- Encloses and carries the drive of the stalk shears on a picking arm.
- Datum: shear pivot on the mounting plate's top; x toward the fruit, z up.
- Plate: x -162 to 14, its half-width 14 mm at the rear and 36 mm from x -70 to -15. M3 threads at (-125, ±18) and (-55, ±29).
- Standard servo, shaft down at x -54, its ears' face at z 20.6. The case reaches 30.3 mm forward of the shaft and 10.1 mm behind it, and is 20 mm wide. It stalls at 4.5 N m. Its lever, 16 mm to the pin, points to the rear, swings 80° to each side and works in a slot of the moving blade's tail.
- Blades lie below z 4 and leave at the front; their pivot's screw stands up to z 12. The moving one's tail sweeps 26 mm to each side.
- A camera, 14 x 30 mm, looks forward along the blades.
- Two cable sockets with M16 threads on one side.
- Two tapping screws, 2.9 x 9.5 mm, in the opposite side at x -43 and -21, z 12.
- Light, as it rides at the arm's end. Drips, leaves. Ten a year.

Servo, camera and sockets all need seats at odd places inside a thin shell. Printed in PA12 powder, shell and seats are one light piece without tooling.

The housing follows the plate's outline, 52 mm high with walls of 2.5 mm, and 3.5 mm near the roof. From x -129 to -70 the roof is 5 to 14 mm thick, about 40 g, and holds the cradle's rear end. The part behind x -129 carries nothing, and left solid but for a pocket of 29 x 18 x 30 mm it would make the tool about 17 g heavier. So it is hollow up to z 33, with walls of 2.5 mm and a roof of 3 to 9 mm. Toward the servo a wall of 3 mm closes the hollow, and the posts of the two rear screws join it. The roof slopes down at the rear, so leaves slide over it.

The servo hangs from the roof in a cradle with 0.15 mm of play on each side. At stall its lever pushes the tail with 4.5 / 0.016 = 281 N when it points straight back. At the end of its swing the tail stands at 15.5°, so the push is 4.5 / (0.016 x cos 64.5°) = 653 N, 629 N of it sideways. The shaft is 30.3 mm behind the case's front end, so the rear end of the 40.4 mm case then bears on the cradle with (629 x 30.3 + 4500) / 40.4 = 583 N. The ear screws, which only cut their thread in plastic, are spared that side load. They do hold the case against tipping, as the lever works 18 mm below the rim: 629 x 0.018 = 11.3 N m. Two of them, 14.5 mm from the ears' far edge, then pull with about 11.3 / 0.0145 / 2 = 390 N each. Over 4.7 mm of full thread that is about 9 MPa of shear, a third of what PA12 bears. The ears lie on the cradle's rim at z 20.6, which sets the lever's height over the blade.

The front is open to 7 mm above the plate for the blades. The camera sits in a 14.2 mm bore ahead of the servo, to one side. The M3 screws bear 7.5 mm above the plate, at the foot of wells open through the roof, so the housing comes off from above with everything in it.

The side wall next to the camera is closed. A window of 16 x 22 mm there would let in drips and leaves, and a fingertip could get through it toward the moving tail. Nothing but the two tapping screws needs to pass through that wall, as the camera goes in from the front.

The part in build123d (millimetres):

```python
"""Tool housing. The shear pivot lies at x 220 here, and z 0 is the mounting plate's top."""

from build123d import *

CLEAR = {3: 3.4, 4: 4.5, 5: 5.5, 6: 6.6, 8: 9, 10: 11}


def corners(x, y, at=(0, 0)):
    return [(at[0] + i * x, at[1] + j * y) for i in (-1, 1) for j in (-1, 1)]


SHEAR_X = 220
CRANK_X = -54
HOUSING_SCREWS = [(95, -18), (95, 18), (165, -29), (165, 29)]
HOUSING_H, HOUSING_T, HOUSING_SEAT, SERVO_UP, SERVO_EARS = 52, 2.5, 7.5, 20.6, corners(24.75, 5, (-10.1, 0))
SERVO_CASE, CRADLE_PLAY = (-30.3, 10.1, 10), 0.15  # a standard servo's case from its shaft: both ends and half its width; the housing's cradle holds it
HOUSING_EDGE = [(58, 14), (90, 28), (150, 36), (205, 36), (234, 31)]  # half its plan
BLADE_WAY_HALF, BLADE_WAY_H, BLADE_WAY_END = 30, 7, 228  # the side walls end square beside the blades, 2 thick
TOOL_CAMERA, HOUSING_SEAM, HOUSING_SIDE_SCREWS = (-21, 34), 19, [(177, 12), (199, 12)]
ADD, CUT = Mode.ADD, Mode.SUBTRACT
UP = (Align.CENTER, Align.CENTER, Align.MIN)


def outline(points):
    """A polygon; a third number rounds that corner."""
    with BuildSketch() as sketch:
        Polygon(*[p[:2] for p in points], align=None)
        for x, y, r in (p for p in points if len(p) > 2 and p[2]):
            fillet(sketch.vertices().sort_by_distance((x, y, 0))[0], r)
    return sketch.face()


def rounded(points, r):
    return [(x, y, r) for x, y in points]


def flipped(points):
    """The upper half of an outline, then its lower half."""
    return [*points, *[(x, -y, *rest) for x, y, *rest in points[::-1]]]


def shifted(points, t, closed=False):
    """The same path, t to its left."""
    out = []
    for k, p in enumerate(points):
        pairs = [(points[k - 1], p)] * (closed or k > 0) + [(p, points[(k + 1) % len(points)])] * (closed or k < len(points) - 1)
        a, b = [Vector(u[1] - v[1], v[0] - u[0]).normalized() for u, v in (pairs[0], pairs[-1])]
        out.append(tuple(Vector(*p) + (a + b) * (t / (1 + a.dot(b))))[:2])
    return out


def slab(face, z0, z1, plane=Plane.XY, mode=ADD):
    extrude(plane.offset(z0) * face, amount=z1 - z0, dir=plane.z_dir, mode=mode)


def block(x0, x1, y0, y1, z0, z1, r=0, plane=Plane.XY, mode=ADD):
    slab(outline(rounded([(x0, y0), (x1, y0), (x1, y1), (x0, y1)], r)), z0, z1, plane, mode)


def boss(d, z0, z1, spots=((0, 0),), plane=Plane.XY, mode=ADD):
    with Locations(*[plane.location * Pos(x, y, z0) for x, y in spots]):
        Cylinder(d / 2, z1 - z0, align=UP, mode=mode)


def drill(d, z0, z1, spots=((0, 0),), plane=Plane.XY):
    boss(d, z0, z1, spots, plane, CUT)


def facing(point, normal):
    """A plane on an upright wall, with y up."""
    return Plane(origin=point, x_dir=(-normal[1], normal[0], 0), z_dir=(*normal[:2], 0))


def wall(a, b, z, along=0.5):
    """That plane outside the wall from a to b."""
    return facing((a[0] + (b[0] - a[0]) * along, a[1] + (b[1] - a[1]) * along, z), (b[1] - a[1], a[0] - b[0]))


TOOL_SOCKETS = [wall(HOUSING_EDGE[2], HOUSING_EDGE[1], 20, along) for along in (0.62, 0.2)]  # M12, for gripper and shears and for the camera

edge, roof = flipped(HOUSING_EDGE)[::-1], HOUSING_H - HOUSING_T
shaft, (tail, nose, half) = SHEAR_X + CRANK_X, SERVO_CASE
posts = sorted((shaft - x, y) for x, y in SERVO_EARS)
with BuildPart() as part:
    slab(outline(rounded(edge, 6)), 0, HOUSING_H)
    slab(outline([(50, 34), (135, HOUSING_H + 1), (50, HOUSING_H + 1)]), -40, 40, Plane.XZ, CUT)
    chamfer([e for e in part.edges() if e.bounding_box().min.Z > 30], 2)
    slab(outline(rounded(shifted(edge, HOUSING_T, True)[1:-1], 4)), 0, 38, mode=CUT)
    slab(outline(rounded(shifted(edge, HOUSING_T + 1, True)[2:-2], 4)), 0, roof, mode=CUT)
    slab(outline(rounded(shifted(edge[-2:] + edge[:2], HOUSING_T, True), 4)), 0, 33, mode=CUT)  # hollow rear; the wall left in front of it holds the rear screws' posts
    boss(10, 0, 39, HOUSING_SCREWS[:2])
    boss(10, 0, roof, HOUSING_SCREWS[2:])
    block(posts[0][0] - 5, posts[2][0] + 6, -half - HOUSING_T, half + HOUSING_T, SERVO_UP, roof)  # the servo's cradle; its ears lie on the rim
    block(shaft - nose - CRADLE_PLAY, shaft - tail + CRADLE_PLAY, -half - CRADLE_PLAY, half + CRADLE_PLAY, SERVO_UP, roof, mode=CUT)
    block(shaft - 8.5, shaft - 3.5, -half - HOUSING_T, 0, SERVO_UP, roof - 5, mode=CUT)  # way for its lead
    boss(19, 212, HOUSING_EDGE[-1][0] - 1, [TOOL_CAMERA], Plane.YZ)
    drill(2.3, SERVO_UP, SERVO_UP + 10, posts)
    drill(14.2, 200, 240, [TOOL_CAMERA], Plane.YZ)
    drill(CLEAR[3], 0, HOUSING_H, HOUSING_SCREWS)
    drill(6.5, HOUSING_SEAT, HOUSING_H, HOUSING_SCREWS)
    slab(outline(flipped([(190, BLADE_WAY_HALF), (BLADE_WAY_END, BLADE_WAY_HALF), (BLADE_WAY_END, 40), (240, 40)])), 0, BLADE_WAY_H, mode=CUT)  # way for the blades
    for plane in TOOL_SOCKETS:
        drill(16.3, -HOUSING_T - 1, 1, plane=plane)
    side = HOUSING_EDGE[2][1]
    boss(8, side - 11, side - 1, HOUSING_SIDE_SCREWS, Plane.XZ)
    drill(2.3, side - 11, side, HOUSING_SIDE_SCREWS, Plane.XZ)
    with BuildSketch(Plane.XY.offset(HOUSING_SEAM)):  # a groove 0.6 deep that only looks like a seam, along the front half
        with Locations((HOUSING_EDGE[2][0] + 2, 0)):
            Rectangle(100, 100, align=(Align.MIN, Align.CENTER))
        add(outline(rounded(shifted(edge, 0.6, True), 5.4)), mode=CUT)
    extrude(amount=1, mode=CUT)

result = part.part
```
